Please design the housing of a fanless 1.15 kW robot-joint motor, 10,000 a year. Depths count back from the mounting face, angles from horizontal, anticlockwise seen from behind.

- Arm: 130 square flange, four M8 at 45° on a 145 circle, pilot 100 h7 by 4.5, two M6 jacking threads on a 150 circle.
- Front bearing: 47 x 14, depth 1 to 15, pressed in.
- Seal cover: 76 across, its back 1.5 ahead of the face, four M4 on a 65 circle; its spigot clamps the bearing.
- Stator pack: 114.15 ±0.055 across, depth 19.5 to 63.5, gripped all round and keyed on top by a 3 mm pin at depth 60. Its end insulator reaches forward to depth 10.5, between radius 35 and 53.3.
- Rotor: 66 across from depth 18, with a collar 33 across from depth 16.
- Rear bracket: 115 spigot, 5.5 long, at depth 88; four M4 on a 132 circle, the first at 30°.
- Lead outlet: 27 x 20 flat on top, centred at depth 68; cable hole at 72; two M3, seen from behind 10.3 to the right at depth 74.8 and 10.3 to the left at 61.2.
- Cable clip: one M3 on top, 10 to the right at depth 43.

It carries 16.5 N m and 676 N at the bearing, sheds about 90 W into 40 °C air and the arm, and reaches 90 °C. Radius up to 90.

Flange, bearing seat and stator bore must stay true to each other, so they are one casting, with the seats turned. A356 in a gravity die gives sound metal where thick ribs meet the flange.

The stator bore is 114, an interference of 0.15. At 90 °C aluminium outgrows the steel by 114 × 9.5e-6 × 70 = 0.076, so half of the mean grip remains and the pin backs it up. With the bore held to ±0.0175, the loosest pair keeps only 0.15 - 0.055 - 0.0175 - 0.076 = 0.0015. There the pin may have to take all 16.5 N m: 290 N at the bore, or 41 MPa in shear, which a steel pin bears. The wall over the pack is 4.2 to 4.6 mm.

Fins stand at least 3.1 mm high, eight a quarter, and narrow from 4.8 to 3.6 toward the rear. Four slides form them, so their outer flanks lean for draft. Four ribs, 11 mm wide at the flange, run back to the bracket's screws and stiffen the flange. It is 8 thick, with seats spot-faced to 9 under the M8 heads.

The bearing seat is bored to 46.99 with a shoulder at depth 15. Eight webs tie its hub to the front wall. A flat pad on top replaces three fins for the lead outlet.

The model, in CadQuery:

```python
"""Frame. The motor's axis is z, which counts back from the mounting face; y points up."""

import math
import cadquery as cq

FRAME_STOCK = 1.1
LEAD_IN = 0.5
CAST_R, FRAME_CAST_R = 0.8, 1.5  # rounding of the pad's edges, and of the casting's other corners
TAP_DRILL = {3: 2.5, 4: 3.3, 5: 4.2, 6: 5.0}
PITCH = {3: 0.5, 4: 0.7, 5: 0.8, 6: 1.0}
FLANGE, FLANGE_CLIP, FLANGE_T, BOLT_SEAT_T = 130, 158, 8, 10
BOLT_SEAT_ANGLES = (32.5, 51.5)
SPOT_FACE_D, SPOT_FACE_AT = 14, 9  # for the heads of the bolts
BOLT_CIRCLE, BOLT_HOLE = 145, 9
JACK_CIRCLE, JACK_ANGLE, JACK_D = 150, 37, 6
CORNER_CHAMFER, HOLE_CHAMFER = 0.7, 0.4
PILOT, PILOT_H = 100, 4.5
EDGE_HOLE_AT, EDGE_HOLE_DEPTH = 4, 6
FRAME_L = 88
FIN_ROOT_R, FIN_TIP_R, FIN_W, FIN_EDGE_R, FIN_FOOT_R = (61.7, 60.9), (64.8, 64), (4.8, 3.6), 0.5, 0.5
FINS, FIN_FIRST, FIN_STEP = 8, -37.5, 7.5
GUSSET_ANGLE, GUSSET_H = 60, (3, 0)  # one fin in each quarter rises toward the flange
RIB_ANGLE, RIB_W, RIB_TOP_R = 30, (11, 9.5), (71.2, 70.2)
RIM_R, RIM_T, LUG_W, LUG_Y = 64.2, 3.5, 29, 65
FRAME_SCREW_R, FRAME_SCREW_DEPTH = 66, 11
PAD_W, PAD_Y = 29, 63.8
SLIDE_ANGLE = FIN_FIRST + FIN_STEP * (FINS - 1) / 2
SLIDE_DRAFT, FLANGE_DRAFT = 3, 2  # the outer flanks of the fins and the back of the flange lean, so that the slides come free
FRONT_WALL_AT, CORE_R, CORE_DRAFT = 4, 56, 1.5
HUB_D, HUB_END_AT, HUB_HOLE = 56, 17, 41
BOSS_D, BOSS_END_AT, WEB_T, WEB_END_AT = 9, 10, 3, 8
SPIGOT_D, SPIGOT_L = 115, 5.5
LEAD_HOLE = 10.5
LEAD_HOLE_AT = 72
PAD_SCREW_DEPTH = 5
PIN_D = 3
PIN_AT = 60
PLATE_D, PLATE_T, PLATE_CIRCLE, PLATE_SCREW_DEPTH = 76, 3, 65, 8.5
NIP = 0.15  # left under the cover, so that its spigot clamps even the narrowest bearing; 0.8 N m on the screws
PLATE_AT = PLATE_T - PILOT_H
RECESS_AT = PLATE_AT + NIP
FRONT_BEARING, FRONT_BEARING_AT = (20, 47, 14, 28.6), 1  # 6204 C3, since both its rings sit tight and the inner one runs warmer
FRONT_SEAT_D = 46.99
FRONT_SHOULDER_AT = FRONT_BEARING_AT + FRONT_BEARING[2]
STACK_AT = 19.5
STATOR_D = 114
OUTLET_AT = 68
OUTLET_SCREW = (10.3, 6.8)
CLIP_AT = 43
CLIP_X = 10


def slope(degrees):
    return math.tan(math.radians(degrees))


def polar(radius, degrees):
    return radius * math.cos(math.radians(degrees)), radius * math.sin(math.radians(degrees))


def pattern(radius, count, first=0):
    return [polar(radius, first + 360 * k / count) for k in range(count)]


BOLTS = pattern(BOLT_CIRCLE / 2, 4, 45)
JACKS = pattern(JACK_CIRCLE / 2, 2, JACK_ANGLE)
PLATE_SCREWS = pattern(PLATE_CIRCLE / 2, 4, 45)
FRAME_SCREWS = pattern(FRAME_SCREW_R, 4, RIB_ANGLE)
OUTLET_SCREWS = [(side * OUTLET_SCREW[0], OUTLET_AT + side * OUTLET_SCREW[1]) for side in (1, -1)]
PAD_SCREWS = [*OUTLET_SCREWS, (CLIP_X, CLIP_AT)]


def half_section(*points):
    """A closed outline of (radius, z), to be revolved about z. A third number rounds that corner."""
    outline = cq.Sketch().polygon([point[:2] for point in (*points, points[0])])
    for r, z, radius in [point for point in points if len(point) == 3]:
        outline = outline.reset().vertices(cq.selectors.NearestToPointSelector((r, z, 0))).fillet(radius)
    return cq.Workplane("XZ").placeSketch(outline.reset())


def placed(tool, places):
    """Copies of a tool, one at each place."""
    return cq.Compound.makeCompound([tool.moved(place) for place in places])


def drill_depth(size, depth):
    return round(depth + 1.6 * PITCH[size], 1)


def blind_thread(size, depth):
    """The room of a tapped hole that runs from z = 0 to +z, with the drill's point."""
    core, deep = TAP_DRILL[size] / 2, drill_depth(size, depth)
    room = half_section((0, -1), (size / 2, -1), (size / 2, depth), (core, depth), (core, deep), (0, deep + core / slope(59))).revolve()
    return room.val()


def toothed(root_r, teeth, edge_r, foot_r):
    """A circle with flat-topped teeth (angle, width, top radius, lean of each flank), rounded at their edges and feet."""
    flanks = []
    for angle, width, top, leans in sorted(teeth):
        for way, lean in zip((-1, 1), leans):
            down, out = cq.Vector(*polar(1, 180 - lean)), cq.Vector(*polar(1, 90 - lean))
            corner, cut = cq.Vector(top, width / 2), edge_r * slope(45 - lean / 2)
            beside = corner + out * foot_r
            run = -beside.dot(down) - math.sqrt((root_r + foot_r) ** 2 - beside.dot(out) ** 2)
            side = [(beside + down * run) * (root_r / (root_r + foot_r)), corner + down * run, corner + down * cut, corner - cq.Vector(0, cut)]
            flanks.append([polar(math.hypot(p.x, p.y), angle + way * math.degrees(math.atan2(p.y, p.x))) for p in side])
    outline = cq.Workplane("XY").moveTo(*flanks[0][0])
    for right, left, following in zip(flanks[::2], flanks[1::2], flanks[2::2] + flanks[:1]):
        outline = (
            outline.radiusArc(right[1], foot_r)
            .lineTo(*right[2])
            .radiusArc(right[3], -edge_r)
            .lineTo(*left[3])
            .radiusArc(left[2], -edge_r)
            .lineTo(*left[1])
            .radiusArc(left[0], foot_r)
            .radiusArc(following[0], -root_r)
        )
    return outline.close().val()


def leans(angle):
    """How far the two flanks of a fin at this angle lean, to have draft along their slide."""
    off = (angle - SLIDE_ANGLE + 45) % 90 - 45
    return max(SLIDE_DRAFT - off, 0), max(SLIDE_DRAFT + off, 0)


def fin(angle, end):
    """A gusset goes on up between the flanks of a plain fin."""
    rise, (right, left) = GUSSET_H[end] * (angle % 90 == GUSSET_ANGLE), leans(angle)
    turn = math.degrees(rise * (slope(right) - slope(left)) / 2 / (FIN_TIP_R[end] + rise))
    return angle + turn, FIN_W[end] - rise * (slope(right) + slope(left)), FIN_TIP_R[end] + rise, (right + turn, left - turn)


def finned_outline(end):
    """At the flange (0) or at the rear end (1)."""
    angles = [quarter + FIN_FIRST + k * FIN_STEP for quarter in range(0, 360, 90) for k in range(FINS)]
    fins = [fin(angle, end) for angle in angles if abs(angle - 90) > FIN_STEP]  # the pad stands in for the top three
    ribs = [(quarter + RIB_ANGLE, RIB_W[end], RIB_TOP_R[end], (0, 0)) for quarter in range(0, 360, 90)]
    return toothed(FIN_ROOT_R[end], fins + ribs, FIN_EDGE_R, FIN_FOOT_R)


def pad_outline(width, top):
    """A flat on top of the frame, with flanks that its slide can leave."""
    foot = CORE_R + 1
    spread = (top - foot) * slope(max(leans(90)))
    points = [(width / 2 + spread, foot), (width / 2, top), (-width / 2, top), (-width / 2 - spread, foot)]
    return cq.Sketch().polygon([*points, points[0]]).vertices(">Y").fillet(CAST_R).reset()


def flange_back(thickness, radius):
    """The flange as a disc that has this thickness at this radius, and thins toward its corners for the slides."""
    inner, outer = CORE_R - 1, FLANGE_CLIP / 2 + 1
    back = [(r, thickness + (radius - r) * slope(FLANGE_DRAFT)) for r in (outer, inner)]
    return half_section((inner, -FRAME_STOCK), (outer, -FRAME_STOCK), *back)


CAST_END, CAST_NOSE = FRAME_L + FRAME_STOCK, -PILOT_H - FRAME_STOCK
FLOOR_R = CORE_R - (CAST_END - FRONT_WALL_AT) * slope(CORE_DRAFT)


def frame_room():
    """The room for the stator, less bearing hub, screw bosses and webs."""
    core = half_section((0, FRONT_BEARING_AT), (HUB_HOLE / 2 - 0.7, FRONT_BEARING_AT, FRAME_CAST_R), (HUB_HOLE / 2, HUB_END_AT),
                        (HUB_D / 2 - 0.4, HUB_END_AT, FRAME_CAST_R), (HUB_D / 2, FRONT_WALL_AT, FRAME_CAST_R),
                        (FLOOR_R, FRONT_WALL_AT, 2 * FRAME_CAST_R), (CORE_R, CAST_END), (0, CAST_END))
    webs = (
        cq.Workplane("XY", origin=(0, 0, FRONT_WALL_AT - 1))
        .polarArray(HUB_D / 2 - 2, 0, 360, 8)
        .rect(CORE_R + 3 - HUB_D / 2, WEB_T + 0.4, centered=(False, True))
        .extrude(WEB_END_AT - FRONT_WALL_AT + 1, taper=3)
    )
    boss = cq.Solid.makeCone(BOSS_D / 2 + 1.6, BOSS_D / 2 + 1.2, BOSS_END_AT - FRONT_WALL_AT + 1)
    bosses = placed(boss, [cq.Location((x, y, FRONT_WALL_AT - 1)) for x, y in PLATE_SCREWS])
    return core.revolve().cut(webs).cut(bosses)


def rear_rim():
    """Closes the grooves between the fins, and carries a lug behind the pad."""
    face = [(r, FRAME_L - RIM_T - (RIM_R - r) * slope(SLIDE_DRAFT)) for r in (RIM_R + 5, 0)]
    start = face[-1][1] - 1
    plane = cq.Workplane("XY", origin=(0, 0, start))
    lug = plane.placeSketch(pad_outline(LUG_W, LUG_Y)).extrude(CAST_END - start)
    rim = cq.Workplane("XY", origin=(0, 0, start)).circle(RIM_R).extrude(CAST_END - start).union(lug)
    return rim.cut(half_section((0, start), (RIM_R + 5, start), *face).revolve())


def frame_casting():
    """Closed at the front, where the riser stands."""
    pilot, start = PILOT / 2 + FRAME_STOCK, FLANGE_T - 0.2
    frame = flange_back(FLANGE_T, BOLT_CIRCLE / 2).revolve()
    seat = flange_back(BOLT_SEAT_T, FLANGE_CLIP / 2).revolve(BOLT_SEAT_ANGLES[1] - BOLT_SEAT_ANGLES[0])
    for quarter in range(0, 360, 90):  # thicker seats for the bolts
        frame = frame.union(seat.rotate((0, 0, 0), (0, 0, 1), quarter + BOLT_SEAT_ANGLES[0]))
    square = cq.Workplane("XY", origin=(0, 0, -FRAME_STOCK)).rect(FLANGE, FLANGE).extrude(2 * BOLT_SEAT_T)
    disc = cq.Workplane("XY", origin=(0, 0, -FRAME_STOCK)).circle(FLANGE_CLIP / 2).extrude(2 * BOLT_SEAT_T)
    frame = frame.intersect(square.intersect(disc))

    outlines = [finned_outline(end).moved(cq.Location((0, 0, z))) for end, z in enumerate((start, CAST_END))]
    fins = cq.Workplane(obj=cq.Solid.makeLoft(outlines, True))
    pad = cq.Workplane("XY", origin=(0, 0, start)).placeSketch(pad_outline(PAD_W, PAD_Y)).extrude(FRAME_L - RIM_T / 2 - start)
    nose = half_section((0, FLANGE_T), (CORE_R + 1, FLANGE_T), (CORE_R + 1, -FRAME_STOCK), (pilot + 0.3, -FRAME_STOCK, FRAME_CAST_R), (pilot, CAST_NOSE),
                        (0, CAST_NOSE)).revolve()
    return frame.union(fins).union(pad).union(rear_rim()).union(nose).cut(frame_room())


PILOT_CUT = [(PILOT / 2 - 0.3, -PILOT_H), (PILOT / 2, 0.3 - PILOT_H), (PILOT / 2, 0), (FLANGE_CLIP / 2 - CORNER_CHAMFER, 0),
             (FLANGE_CLIP / 2 + 1, CORNER_CHAMFER + 1)]
FRONT_BORE_CUT = [(PLATE_D / 2 + 0.6, -PILOT_H), (PLATE_D / 2 + 0.3, 0.3 - PILOT_H), (PLATE_D / 2 + 0.3, RECESS_AT), (FRONT_SEAT_D / 2 + LEAD_IN, RECESS_AT),
                  (FRONT_SEAT_D / 2, RECESS_AT + LEAD_IN), (FRONT_SEAT_D / 2, FRONT_SHOULDER_AT), (HUB_HOLE / 2 - 1, FRONT_SHOULDER_AT)]
STATOR_BORE_CUT = [(SPIGOT_D / 2 + LEAD_IN, FRAME_L), (SPIGOT_D / 2, FRAME_L - 2 * LEAD_IN), (SPIGOT_D / 2, FRAME_L - SPIGOT_L - 0.5),
                   (STATOR_D / 2, FRAME_L - SPIGOT_L - 1.5), (STATOR_D / 2, STACK_AT), (STATOR_D / 2 - 3, STACK_AT)]

length = cq.Workplane("XY", origin=(0, 0, -PILOT_H)).circle(FLANGE_CLIP).extrude(PILOT_H + FRAME_L)
frame = (
    frame_casting()
    .intersect(length)
    .cut(half_section(*PILOT_CUT, (FLANGE_CLIP / 2 + 1, -PILOT_H)).revolve())
    .cut(half_section(*FRONT_BORE_CUT, (0, FRONT_SHOULDER_AT), (0, -PILOT_H)).revolve())
    .cut(half_section(*STATOR_BORE_CUT, (STATOR_D / 2 - 3, FRAME_L)).revolve())
)
spot_face = cq.Solid.makeCylinder(SPOT_FACE_D / 2, 2 * FRAME_STOCK)
frame = frame.cut(placed(spot_face, [cq.Location((x, y, SPOT_FACE_AT)) for x, y in BOLTS]))
for places, d in ((BOLTS, BOLT_HOLE), (JACKS, JACK_D)):
    hole = half_section((0, 0), (d / 2 + HOLE_CHAMFER, 0), (d / 2, HOLE_CHAMFER), (d / 2, BOLT_SEAT_T + 1), (0, BOLT_SEAT_T + 1)).revolve()
    frame = frame.cut(placed(hole.val(), [cq.Location((x, y, 0)) for x, y in places]))
frame = (
    frame.cut(placed(blind_thread(4, PLATE_SCREW_DEPTH), [cq.Location((x, y, RECESS_AT)) for x, y in PLATE_SCREWS]))
    .cut(placed(blind_thread(4, FRAME_SCREW_DEPTH), [cq.Location((x, y, FRAME_L), (1, 0, 0), 180) for x, y in FRAME_SCREWS]))
    .cut(placed(blind_thread(3, PAD_SCREW_DEPTH), [cq.Location((x, PAD_Y, z), (1, 0, 0), 90) for x, z in PAD_SCREWS]))
)
for depth, d in ((LEAD_HOLE_AT, LEAD_HOLE), (PIN_AT, PIN_D)):
    frame = frame.cut(cq.Workplane("XZ", origin=(0, PAD_Y, depth)).circle(d / 2).extrude(10, both=True))
frame = (
    frame.cut(placed(blind_thread(3, EDGE_HOLE_DEPTH), [cq.Location((FLANGE / 2, 0, EDGE_HOLE_AT), (0, 1, 0), -90)]))
    .cut(cq.Workplane(obj=cq.Solid.makeCone(2.1, 1.5, 0.6, cq.Vector(FLANGE / 2, 0, EDGE_HOLE_AT), cq.Vector(-1, 0, 0))))
)

result = frame
```
